Springs 4 mm across and about 10 long queue upright in a tube above a gate. This part takes the lowest one and carries it 15 mm sideways, where air blows it down and away. It does so every 3 s, two shifts a day.

It rides on a slide table 21.6 mm wide. Dimensions run from the front edge of the slide's body, with the table drawn in, and from the table's top face. The table's own end stands 9 mm ahead of that edge. Two M3 threads, 6 mm deep, lie 12 mm behind the edge, 15 mm apart. The gate's block stands from 27 to 69 mm ahead. Its slot begins 0.15 mm below the table's face and is 10.9 mm high; it is closed 6.5 mm to one side of the centreline and open on the other. Springs enter from above at 37 mm through a 4.7 mm bore and leave below at 52 mm through a 5 mm bore. The slide pushes with 39 N. Twelve a year.

Thickness decides whether one spring parts from the next. A spring stands on the slot's floor, 0.15 mm below the shuttle. At 9 mm thick, the shuttle's top is 9.15 mm above that floor. A spring longer than this keeps the next one out of the bore, and one shorter than 10.9 mm passes under the slot's roof. So 9.15 to 10.9 mm is accepted, which suits a 10 mm spring.

The bore is 4.9 mm, between the inlet's 4.7 and the outlet's 5, so no edge catches a falling spring if the three are in line. The screws don't see to that: their 3.4 mm holes let the bore swing 1.3 mm toward the slot's open side. Before they are tightened, a 4.7 mm pin is put down through the inlet into the bore. With the slide extended, a 4.9 mm pin must then pass up through the outlet into it. A 12 mm wide tongue clears the slot's closed side by 0.5 mm. Its solid top holds the queue back while the shuttle is away. Behind, it widens to 21 mm for the two screws, with 6 mm radii at the neck.

Steel wire scrapes it some millions of times a year. It is therefore O1, milled, hardened, and ground on both faces to hold the thickness.

The part in FreeCAD (millimetres):

```python
"""Gate shuttle."""

import FreeCAD as App
import Part
from FreeCAD import Vector

Z = Vector(0, 0, 1)
CLEARANCE = {3: 3.4, 4: 4.5, 5: 5.5, 6: 6.6, 8: 9, 10: 11, 12: 13.5}

SPRING_L = 10

# A bought slide table. It extends along +x; the origin is the front edge of its underside.
GATE_SLIDE_WIDTH = 22
GATE_SLIDE_FRONT_TAPS = [(-12, -7.5), (-12, 7.5)]

GATE_BORES = 4.7, 4.9, 5    # inlet, shuttle, outlet: no edge stands in the spring's way
GATE_SHUTTLE_T = SPRING_L - 1
GATE_INLET = 37


def prism(points, height):
    """A polygon on XY, drawn out along +z."""
    corners = [Vector(x, y, 0) for x, y in points]
    return Part.Face(Part.makePolygon(corners + corners[:1])).extrude(Z * height)


def drill(shape, d, points, depth):
    return shape.cut([Part.makeCylinder(d / 2, depth, Vector(x, y, 0)) for x, y in points])


half = GATE_SLIDE_WIDTH / 2 - 0.5
part = prism([(-20, -half), (-2, -half), (4, -6), (GATE_INLET + 8, -6), (GATE_INLET + 8, 6), (4, 6), (-2, half), (-20, half)], GATE_SHUTTLE_T)

# The upright edges where the shoulders run into the tongue
necks = [e for e in part.Edges
         if abs(e.CenterOfMass.x - 4) < 0.01 and abs(e.CenterOfMass.z - GATE_SHUTTLE_T / 2) < 0.01]
part = part.makeFillet(6, necks)

part = drill(part, GATE_BORES[1], [(GATE_INLET, 0)], GATE_SHUTTLE_T)
part = drill(part, CLEARANCE[3], GATE_SLIDE_FRONT_TAPS, GATE_SHUTTLE_T)

result = part
Part.show(result)
```
